A flexible robot arm has to be joined to a brass pipe fitting on the robot's swing shaft. This part connects the two and lets the arm's cable through.

- Fitting: G1/4 female thread, 14 mm deep, in a face 24.5 mm across.
- Arm: a sleeve 22 mm across, with an M12x1 female thread 15 mm deep.
- The faces of fitting and sleeve are 14 mm apart, on one axis.
- A 3 mm cable runs along the axis. At each end it passes a barbed rubber grommet made for a 6 mm hole.
- Bending: 1.7 N m, from the arm's weight and its swing together; the swing's share reverses at every stop.
- It must be tightened with an ordinary spanner, and it is in plain sight.

Ten a year are needed.

Two male threads back to back, with a spanner grip between them, answer the list. I turn it from 6061 aluminium bar, mill the hexagon and polish it.

The G1/4 end is 12 mm long and the M12x1 end 14 mm, so each stops short of the bottom of its hole and the shoulders seat first. A relief groove behind each thread gives the tool room to run out and lets the faces meet.

The weakest place is the groove behind the M12x1 thread: 10.4 mm across with a 6 mm bore. There 1.7 N m gives 1,700 / 98 mm³ = 17 MPa, low enough for a load that reverses.

The bore is 6 mm throughout, for the grommets. The middle is 14 mm long and 23 mm across, with flats at 21 mm; the hexagon's corners stay round.

CAD program (build123d, mm):

```python
"""Root adapter."""

from build123d import *

LEAD_IN = 0.5  # chamfer on both ends of the middle
PIPE_D, PIPE_PITCH = 13.157, 1.337  # G1/4, ISO 228
PIPE_L, PIPE_RELIEF = 12, (11, 2.5)  # male length, ISO 1179; relief diameter and width
FINE_D, FINE_PITCH = 12, 1  # M12x1, into the arm's sleeve
FINE_L, FINE_RELIEF = 14, (10.4, 2)
CABLE_WAY = 6
ADAPTER_D, ADAPTER_L, ADAPTER_FLATS = 23, 14, 21


def half_section(points):
    """Half section of a round piece, from (diameter, z) pairs."""
    with BuildSketch(Plane.XZ) as section:
        with BuildLine():
            Polyline(*[(d / 2, z) for d, z in points], close=True)
        make_face()
    return section.sketch


def male_thread(d, pitch, length, relief, z, way):
    """Outline of a threaded spigot with its relief, from the shoulder at z to its end."""
    neck, width = relief
    ramp = (d - neck) / 2
    return [(neck, z), (neck, z + way * width), (d, z + way * (width + ramp)), (d, z + way * (length - pitch * 0.75)), (d - 1.5 * pitch, z + way * length)]


ADAPTER_REAR = [*reversed(male_thread(PIPE_D, PIPE_PITCH, PIPE_L, PIPE_RELIEF, 0, -1)), (ADAPTER_D - 2 * LEAD_IN, 0), (ADAPTER_D, LEAD_IN)]  # G1/4 into the fitting
ADAPTER_FRONT = [(ADAPTER_D, ADAPTER_L - LEAD_IN), (ADAPTER_D - 2 * LEAD_IN, ADAPTER_L), *male_thread(FINE_D, FINE_PITCH, FINE_L, FINE_RELIEF, ADAPTER_L, 1)]

with BuildPart() as adapter:
    revolve(half_section([(0, -PIPE_L), *ADAPTER_REAR, *ADAPTER_FRONT, (0, ADAPTER_L + FINE_L)]), Axis.Z)
    Hole(CABLE_WAY / 2)
    with PolarLocations(ADAPTER_FLATS / 2, 6):  # hexagon
        Box(ADAPTER_D, ADAPTER_D, ADAPTER_L, align=(Align.MIN, Align.CENTER, Align.MIN), mode=Mode.SUBTRACT)

result = adapter.part
```
